Inside an open battery bay, the rear wall has a hand hole for reaching the cable ends behind it. Close that hole with something a fitter can remove, and let the battery connector mount over it.

Coordinates are x from the vehicle's centre line and z from the floor. The hole spans x −450 to −360, z 150 to 280. The connector sits at (−430, 330) on a 90 × 60 foot, with two M6 screws 70 apart across, and its leads pass through a 44 mm hole in the wall. An isolator's foot begins at x −326, and the wall ends at x −485. The bay's floor is at z 52 and a frame tube at z 402.

Unplugging pulls with perhaps 200 N. Indoors, two a year.

One flat plate does both jobs, x −483 to −329 and z 122 to 372. It fits between the wall's edge and the isolator, and laps the hand hole by at least 28 mm on every side.

The connector's two M6 screws pass through the plate into the 12 mm wall behind, so the 200 N of unplugging doesn't rely on the plate's stiffness. One of them also holds the upper outer corner. Only three more screws are needed, at the other corners. The 44 mm lead hole repeats the one in the wall.

It is 4 mm S235, laser cut with 3 mm corner radii and painted. With no folds it lies flat on the wall. Taking out five screws frees it from the wall, but a closed 44 mm hole would keep it threaded on the connector's leads, as the 90 × 60 foot can't pass that. So a slot 44 mm wide opens the hole to the top edge, from z 330 to 372. The connector's foot reaches z 360, so it still covers the wall's hole, which ends at z 352. To clear the 14 mm leads the plate's top edge must sink 49 mm. A frame sill runs under the plate's outer edge with its top at z 70, and the lower edge at z 122 leaves 52 mm above it. The fitter holds the connector off the wall, lets the plate down behind it and slides it out at the bay's open side.

The part in build123d (millimetres):

```python
"""Bay panel, drawn flat: x is from the vehicle's centre line, y is the height above the floor, and z runs through the thickness toward the wall."""

from build123d import *

WALL_WAY = 44  # a bushed hole for cables
PLUG_AT, PLUG_SCREWS = (-430, 330), 70
BAY_PANEL, BAY_PANEL_T, BAY_PANEL_SCREWS = (-483, -329, 122, 372), 4, [(-467, 132), (-343, 132), (-343, 325)]  # on the rear bay bulkhead, under the plug; unscrewed, it can drop 52 to the sill
CUT = Mode.SUBTRACT
CLEAR = {3: 3.4, 4: 4.5, 5: 5.5, 6: 6.6, 8: 9, 10: 11, 12: 13.5, 16: 17.5, 24: 25}


def pair(pitch, about=(0, 0)):
    return [(about[0] + i * pitch / 2, about[1]) for i in (-1, 1)]


def rect(x0, x1, y0, y1, r=0, mode=Mode.ADD):
    with Locations(((x0 + x1) / 2, (y0 + y1) / 2)):
        if r:
            RectangleRounded(abs(x1 - x0), abs(y1 - y0), r, mode=mode)
        else:
            Rectangle(abs(x1 - x0), abs(y1 - y0), mode=mode)


def holes(d, points):
    with Locations(*points):
        Circle(d / 2, mode=CUT)


def make_bay_panel():
    x, z = PLUG_AT
    with BuildPart() as panel:
        with BuildSketch():
            rect(*BAY_PANEL, 3)
            holes(CLEAR[6], BAY_PANEL_SCREWS + pair(PLUG_SCREWS, PLUG_AT))
            holes(WALL_WAY, [PLUG_AT])
            rect(x - WALL_WAY / 2, x + WALL_WAY / 2, z, BAY_PANEL[3] + 1, 0, CUT)  # open at the top, so the panel comes off the plug's leads
        extrude(amount=BAY_PANEL_T)
    return panel.part


result = make_bay_panel()
```
